The back of a bathroom cabinet is made in two halves, and this is the left one. It keeps the cabinet square against a sideways shove, of which it takes 250 N, and lets the house's pipes through.

Datum: cabinet's middle, x to the left; z up from the underside.
- Centre partition: 18 mm thick, shared with the other half.
- End board: inner face at x = 741.5, with a rebate 10 mm wide and 6 mm deep.
- Floor board z = 0 to 18, wall rail z = 425 to 495, top rail z = 618 to 636.
- Another partition meets it at x = 325, up to z = 190.
- Waste stub at x = 370, z = 280; stop valves at x = 268 and 472, z = 367. Hands and a spanner need room round them.
- Wall screws, 5 mm, pass at x = 203 and 609, z = 445.
- The rear face lies against the wall.

500 a year; damp air.

A thin sheet fixed all round is the lightest way to keep a box square. Plywood 6 mm thick fills the rebate and is equally stiff both ways. The half measures 750.8 x 636 mm, with 0.2 mm left to the cabinet's middle and 0.5 mm at the rebate's end.

One opening of 450 x 230 mm replaces three close-fitting holes, so small errors in the pipes don't matter. It leaves at least 53 mm round each valve's centre. The strips beside it are 210 and 91 mm wide, and 250 N over 301 x 6 mm is 0.14 MPa of shear. Corners of 20 mm radius keep cracks from starting.

Glue holds the sheet to the uprights, and nine countersunk screws hold it to the floor board and rails, with heads flush with the face that touches the wall. Two 5.5 mm holes clear the wall screws. The sheet is sawn, then opened and bored on the router.

The part in FreeCAD (millimetres):

```python
"""Left back. One half; the two meet on the centre partition.

It is drawn with x to the left, as in the brief, and mirrored at the end: in the result x runs to the right,
and the part lies at negative x. Its rear face is at y = 0.
"""

import FreeCAD as App
import Part
from FreeCAD import Vector

T = 18  # case plywood, rails and frames
THIN = 6  # back, panels and drawer bottoms
FIT = 0.2  # room for glue
SMALL = 3.5
GAP, FRONT_W, FRONT_H = 3, 367, 196
COLUMN, ROW = FRONT_W + GAP, FRONT_H + GAP
DOOR_H = 3 * ROW - GAP
HALF = 2 * COLUMN + GAP / 2
CASE_H = DOOR_H + 2 * GAP + 2 * T
REBATE = 10
HANG_Z = 460
WALL_SCREWS, WALL_Z, WALL_HOLE = (-609, -203, 203, 609), 445, 5.5
BACK_SCREWS, BACK_ROWS = (60, 375, 690), (T / 2, HANG_Z + 15, CASE_H - T / 2)
BACK_X = (FIT, HALF + REBATE - 0.5)
PIPE_X = (210, 660)
PIPE_Z = (190, 420)
PIPE_R = 20

pipe_opening = Part.makeBox(
    PIPE_X[1] - PIPE_X[0], THIN, PIPE_Z[1] - PIPE_Z[0], Vector(PIPE_X[0], -THIN, PIPE_Z[0])
)
corners = [e for e in pipe_opening.Edges if abs(e.tangentAt(e.FirstParameter).y) > 0.99]
pipe_opening = pipe_opening.makeFillet(PIPE_R, corners)

inward = Vector(0, -1, 0)
holes = []
for x in BACK_SCREWS:
    for z in BACK_ROWS:
        shank = Part.makeCylinder((SMALL + 0.5) / 2, THIN, Vector(x, 0, z), inward)
        head = Part.makeCone(SMALL, 0, SMALL, Vector(x, 0, z), inward)
        holes.append(shank.fuse(head))
for x in WALL_SCREWS[2:]:
    holes.append(Part.makeCylinder(WALL_HOLE / 2, THIN, Vector(x, 0, WALL_Z), inward))

back = Part.makeBox(BACK_X[1] - BACK_X[0], THIN, CASE_H, Vector(BACK_X[0], -THIN, 0))
back = back.cut([pipe_opening] + holes)

result = back.mirror(Vector(0, 0, 0), Vector(1, 0, 0))
Part.show(result)
```
